The clamp on a scooter's height-adjustable handlebar is pulled together by an M6 bolt. Your part goes under its head.

From the bolt's axis, on the face of the clamp's plastic lug:
- The lug is 17.5 mm across, with its edge rounded by 1 mm. Toward the clamp ring its face stays flat for only 2.3 mm. From there a 4 mm fillet rises as if to a shoulder at 6.3 mm, but ends 6 mm out and 2.5 mm up, where it meets the clamp's side. That side rises on at 30° to the face.
- The bolt's head is 13.5 mm across, with edges rounded by 0.6 mm.
- The bolt can be set to suit any thickness up to 5 mm.

The bolt pulls 1,400 N for years and is turned with a key now and then; the part should not turn with it. It is in plain sight, out in the rain, and within a child's reach. Make 200,000 a year.

The head would not sit flat on the bare lug: its rim would ride on the clamp's side, just beyond the fillet. A 3.8 mm thick washer lifts the head clear: under the head's rim, 6.75 mm from the axis, the clamp's side is 2.9 mm high, which leaves 0.9 mm.

The washer is 17 mm across, just less than the lug, with a 6.4 mm hole. One side is cut flat 4.6 mm from the axis, and the lower edge there is rounded to lie in the fillet. The flat keeps the washer from turning with the key.

It is moulded in glass-filled PA6. The head bears on about 78 mm², so 1,400 N gives 18 MPa, low enough for a lasting load. The outer rim is rounded by 1.5 mm for small fingers. The sides have 1° of draft, and the mould parts just above the rounded lower edge.

CAD program (OpenSCAD, mm):

```openscad
// Bolt washer.

$fn = 96;

DRAFT = 1;
// from the bolt: the washer's flat, and the start of the fillet at the lug's root; then that fillet's radius
SEAT_BACK = 4.6;
SEAT_FLAT = 2.3;
SEAT_FILLET = 4;
BOLT_HOLE_D = 6.4;
WASHER_D = 17;
WASHER_T = 3.8;
EDGE_FILLET = 1.5;

function arc(center, r, from, to, steps = $fn / 4) =
    [for (i = [0:steps])
        let (a = from + (to - from) * i / steps)
        center + r * [cos(a), sin(a)]];

// Extrudes a profile drawn in y and z to both sides along x.
module along_x() {
    rotate([90, 0, 90])
        linear_extrude(height = 2 * WASHER_D, center = true)
            children();
}

// The room for the washer about the bolt's axis; its rounded shoulder keeps the washer from turning.
module seat_room() {
    shoulder = SEAT_FLAT + SEAT_FILLET;
    fillet_y = shoulder + SEAT_FILLET * tan(DRAFT) - SEAT_FILLET / cos(DRAFT);
    along_x()
        polygon(concat(
            [[-WASHER_D, 0]],
            arc([fillet_y, SEAT_FILLET], SEAT_FILLET, -90, -DRAFT),
            [
                [shoulder + WASHER_D * tan(DRAFT), WASHER_D],
                [-WASHER_D, WASHER_D]
            ]
        ));
}

// flat toward the clamp ring
module flat() {
    along_x()
        polygon([
            [-WASHER_D, 0],
            [SEAT_BACK, 0],
            [SEAT_BACK - WASHER_D * tan(DRAFT), WASHER_D],
            [-WASHER_D, WASHER_D]
        ]);
}

// Drafted disc with a rounded top edge.
module disc() {
    fillet_z = WASHER_T - EDGE_FILLET;
    fillet_r = WASHER_D / 2 - fillet_z * tan(DRAFT) - EDGE_FILLET / cos(DRAFT);
    rotate_extrude()
        polygon(concat(
            [[0, 0], [WASHER_D / 2, 0]],
            arc([fillet_r, fillet_z], EDGE_FILLET, DRAFT, 90),
            [[0, WASHER_T]]
        ));
}

module washer() {
    intersection() {
        disc();
        flat();
        seat_room();
    }
}

module bolt_hole() {
    translate([0, 0, -1])
        cylinder(d = BOLT_HOLE_D, h = WASHER_T + 2);
}

difference() {
    washer();
    bolt_hole();
}
```
